When the motor of a prosthetic hand stops, a part in a hard, greased 15 mm bore has to hold 0.32 N m coming back from the fingers in either direction, and let go as soon as the motor turns again. There are 6.1 mm of length for it. A wing on the load's side and two dogs on the motor's side leave two gaps, centred 60° to either side of the wing's middle and about 1.5 mm wide at a radius of 5 mm; the wing reaches out to 6.2 mm, the dogs lie between 3.4 and 5.9 mm, and both must find something to push. It works 300 times a day, and the yearly need is 1,200.

A coil sprung outward against its bore grips harder the more the load spreads it, so a light preload is enough. I form it from 0.8 mm square spring wire. Square wire lies flat on the bore, and in the same height it is 1.7 times as strong in bending as round wire.

The coil makes 5.6 turns at a pitch of 0.86 mm and fills 5.6 mm of the length. The program draws it as it sits in the bore; made to that shape, it would not press at all. So it is wound 45° further open, to 15.3 mm outside when free (7.1 × 2016/1971 = 7.26 mm to the middle of the wire). Drawn together by those 45° to go in, it presses with a moment of about 22 N mm. At a greased friction of 0.1 over 35 radians it holds 22 × (e^3.5 − 1), or about 0.7 N m, twice what is asked.

Each end bends inward to a tang that stops at a radius of 4.3 mm, so dog and wing both meet it along about 1.5 mm. Dogs draw the coil together and wing pushes it open. The bends have a radius of 1.2 mm, and the stress inside them is the point to test.

The part in FreeCAD (millimetres):

```python
"""Lock spring. A coil that bears on the housing's bore, with a tang bent inward at each end.

Drawn as fitted: the free coil stands 45 degrees further open and is 15.3 mm outside.
"""

import math

import FreeCAD as App
import Part
from FreeCAD import Vector


def cos(degrees):
    return math.cos(math.radians(degrees))


def sin(degrees):
    return math.sin(math.radians(degrees))


def polar(radius, degrees):
    return Vector(radius * cos(degrees), radius * sin(degrees), 0)


LOCK_D = 15
LOCK_X = (-8.3, -2.3)
LOCK_WIRE, LOCK_PITCH, LOCK_TURNS, TANG_ANGLE, TANG_TIP_R, TANG_BEND = 0.8, 0.86, 5, 60, 4.3, 1.2
LOCK_COIL_R = (LOCK_D - LOCK_WIRE) / 2
LOCK_SWEEP = 360 * (LOCK_TURNS + 1) - 2 * TANG_ANGLE
LOCK_COIL_X = LOCK_X[0] + 0.6
TANG_LEAD = math.degrees(math.asin(TANG_BEND / (LOCK_COIL_R - TANG_BEND)))

wound = LOCK_SWEEP - 2 * TANG_LEAD
rise = Vector(0, 0, LOCK_PITCH * wound / 360)
knee, lift = math.sqrt((LOCK_COIL_R - TANG_BEND) ** 2 - TANG_BEND ** 2), Vector(0, 0, LOCK_COIL_X)
coil_angle = TANG_ANGLE + TANG_LEAD
coil = Part.makeHelix(LOCK_PITCH, rise.z, LOCK_COIL_R)
coil.rotate(Vector(0, 0, 0), Vector(0, 0, 1), coil_angle)
coil.translate(lift)


def tang(side, level):
    """The straight tang and the bend that joins it to the coil; side is 1 or -1."""
    tip = polar(TANG_TIP_R, side * TANG_ANGLE) + level
    corner = polar(knee, side * TANG_ANGLE) + level
    centre = polar(LOCK_COIL_R - TANG_BEND, side * coil_angle) + level
    middle = centre + polar(TANG_BEND, side * (TANG_ANGLE + (TANG_LEAD - 90) / 2))
    end = polar(LOCK_COIL_R, side * coil_angle) + level
    if side > 0:
        return [Part.LineSegment(tip, corner).toShape(), Part.Arc(corner, middle, end).toShape()]
    return [Part.Arc(end, middle, corner).toShape(), Part.LineSegment(corner, tip).toShape()]


path = Part.Wire(tang(1, lift) + coil.Edges + tang(-1, lift + rise))

start = polar(TANG_TIP_R, TANG_ANGLE) + lift
across = polar(LOCK_WIRE / 2, TANG_ANGLE + 90)
up = Vector(0, 0, LOCK_WIRE / 2)
section = Part.makePolygon([
    start - across - up,
    start + across - up,
    start + across + up,
    start - across + up,
    start - across - up,
])
spring = path.makePipeShell([section], True, True)

result = spring.removeSplitter()
Part.show(result)
```
